In a thermal flow controller for nitrogen, nine parallel tubes carry most of the gas past the sensor, and this part holds them in the block's bore so that no gas finds another way round. The tubes are 1 mm outside, 0.5 mm in bore and 20 mm long, with their middle 3 mm on the inlet side of a step where the bore narrows from 10 to 8 mm; a spring of 9.6 mm outside and 8 mm inside diameter pushes the part onto that step with 9 N, and an 8 x 1 mm O-ring is available for its rim. The flow reading must repeat within 1%, the part must come out again through the inlet port for service and bear ultrasonic washing, and 3,000 are needed a year.

Any gas that slips round the tubes upsets the measured share. The holder slides into the 10 mm bore at 9.95 mm. Left open, that 0.025 mm gap would pass about 1% as much as the tubes (31.4 x 0.025³ / 72 against 9 x π x 0.5⁴ / 2560), and more if the holder lay to one side. A groove 8.4 mm across at its floor therefore takes the O-ring and squeezes it by 20%.

It is turned from 316L, which bears furnace brazing and washing. Nine 1.05 mm holes, drilled in a jig, leave a thin gap for the braze. They lie on a 5.5 mm circle, inside both the spring and the 8 mm bore beyond the step.

That circle also leaves 4.5 mm free between the tubes, enough for an M2.5 screw that draws the holder out. Its thread is 3 mm deep. The drilling ends 1 mm short of the far face, so it opens no leak, and this sets the 6 mm length.

CAD program (FreeCAD, mm):

```python
"""Bypass holder. Slides in against the bore's step; a screw in its middle draws it out."""

from math import cos, radians, sin, tan
import FreeCAD as App
import Part
from FreeCAD import Vector

PITCH = {2.5: 0.45, 3: 0.5, 4: 0.7, 5: 0.5, 6: 1}  # metric threads; the M5 is fine
EDGE = 0.3
BORE_D = 10
SLIP = 0.05  # play of what slides into a bore
RING_GROOVE_W, RING_GAP = 1.3, 0.8  # room for a cord of 1
HOLDER_L, DRAW_M, DRAW_DEPTH = 6, 2.5, 3
TUBE_D = 1
TUBE_CIRCLE = 5.5
BRAZE_GAP = 0.05
TUBES = [Vector(TUBE_CIRCLE / 2 * cos(radians(a)), TUBE_CIRCLE / 2 * sin(radians(a)), 0) for a in range(0, 360, 40)]


def rod(d, z0, z1):
    """A round feature on the z axis."""
    return Part.makeCylinder(d / 2, z1 - z0, Vector(0, 0, z0))


def point_length(d):
    return d / 2 / tan(radians(59))


def drilled(d, depth):
    """A blind hole toward -z, ending in the drill's point."""
    point = Part.makeCone(0, d / 2, point_length(d), Vector(0, 0, -depth - point_length(d)))
    return rod(d, -depth, 0).fuse(point)


def core_depth(m, depth):
    return depth + 3 * PITCH[m]


def tapped(m, depth):
    return drilled(m - PITCH[m], core_depth(m, depth)).fuse(rod(m, -depth, 0)).removeSplitter()


def ring_groove(bore, z):
    """The groove, about a height, for an O-ring that seals in a bore."""
    groove = rod(bore, z - RING_GROOVE_W / 2, z + RING_GROOVE_W / 2)
    return groove.cut(rod(bore - 2 * RING_GAP, z - RING_GROOVE_W, z + RING_GROOVE_W))


def rim(part, z):
    """The largest circular edge at a height."""
    circles = [e for e in part.Edges if isinstance(e.Curve, Part.Circle) and abs(e.CenterOfMass.z - z) < 0.01]
    return max(circles, key=lambda e: e.Curve.Radius)


holder = rod(BORE_D - SLIP, 0, HOLDER_L)
holder = holder.makeChamfer(EDGE, [rim(holder, 0)])
holder = holder.cut(ring_groove(BORE_D, HOLDER_L / 2))
holder = holder.cut(tapped(DRAW_M, DRAW_DEPTH).translated(Vector(0, 0, HOLDER_L)))
for tube in TUBES:
    holder = holder.cut(rod(TUBE_D + BRAZE_GAP, -1, HOLDER_L + 1).translated(tube))

result = holder.removeSplitter()
Part.show(result)
```
